Needed: the end fitting of a display scabbard, six a year, with the look of cast brass.

The scabbard is wood, 40 wide and 20 thick with fully round edges, and is cut off square at its end. It is sanded to fit the fitting. The fitting slides on over that end and should cover roughly the last 90 mm, where the two wooden halves would otherwise show their joint. Beyond the wood it may add up to 40 mm.

This is the end that gets knocked. It swings about 0.65 m from the fist that holds it, near the figure's leg and the stage, so there should be no sharp corner and no thin shell at the tip. Seen from 2 m, indoors. It is never taken off.

The end has to take knocks and look cast, at six a year. Sintered PA12 with brass paint does both without a pattern, and it is light where weight costs most.

The fitting is 122 mm long. The first 92 mm are a sleeve over the wood, with 0.1 mm all round for glue and a wall of about 1.4 mm. Sintering can stray by 0.3 mm, more than that gap, so the wood is sanded until the sleeve slides home. The wood's square end meets a floor there, which sets the position without measuring.

The last 30 mm are solid. A half-round end as wide as the fitting, with its long edges rounded to 11 mm, leaves no corner to chip or to scratch the leg. Hollowing the tip to a wall of 2.5 mm would save about 12 g and put a thin wall just where it is hit.

At the open end a raised bead, 4 mm wide, hides the step from wood to fitting and stiffens the rim.

CAD program (CadQuery, mm):

```python
"""Scabbard chape."""

import cadquery as cq

GLUE_GAP = 0.1
SCABBARD_L = 850
SCABBARD_W = 40
SCABBARD_T = 20
FITTING_WALL = 1.5
CHAPE_AT = 758
CHAPE_L = 122


def sheath(more, x0, x1):
    """The scabbard's outside, grown by more."""
    return (
        cq.Workplane("YZ", origin=(x0, 0, 0))
        .slot2D(SCABBARD_W + 2 * more, SCABBARD_T + 2 * more)
        .extrude(x1 - x0)
    )


w, t = SCABBARD_W / 2 + FITTING_WALL, SCABBARD_T / 2 + FITTING_WALL
chape = (
    cq.Workplane("XY")
    .moveTo(0, -w)
    .lineTo(CHAPE_L - w, -w)
    .threePointArc((CHAPE_L, 0), (CHAPE_L - w, w))
    .lineTo(0, w)
    .close()
    .extrude(t, both=True)
    .faces("|Z")
    .edges("not <X")
    .fillet(t - 0.5)
    .union(sheath(FITTING_WALL + 1, 0, 4))
    .cut(sheath(GLUE_GAP, 0, SCABBARD_L - CHAPE_AT))
)

result = chape
```
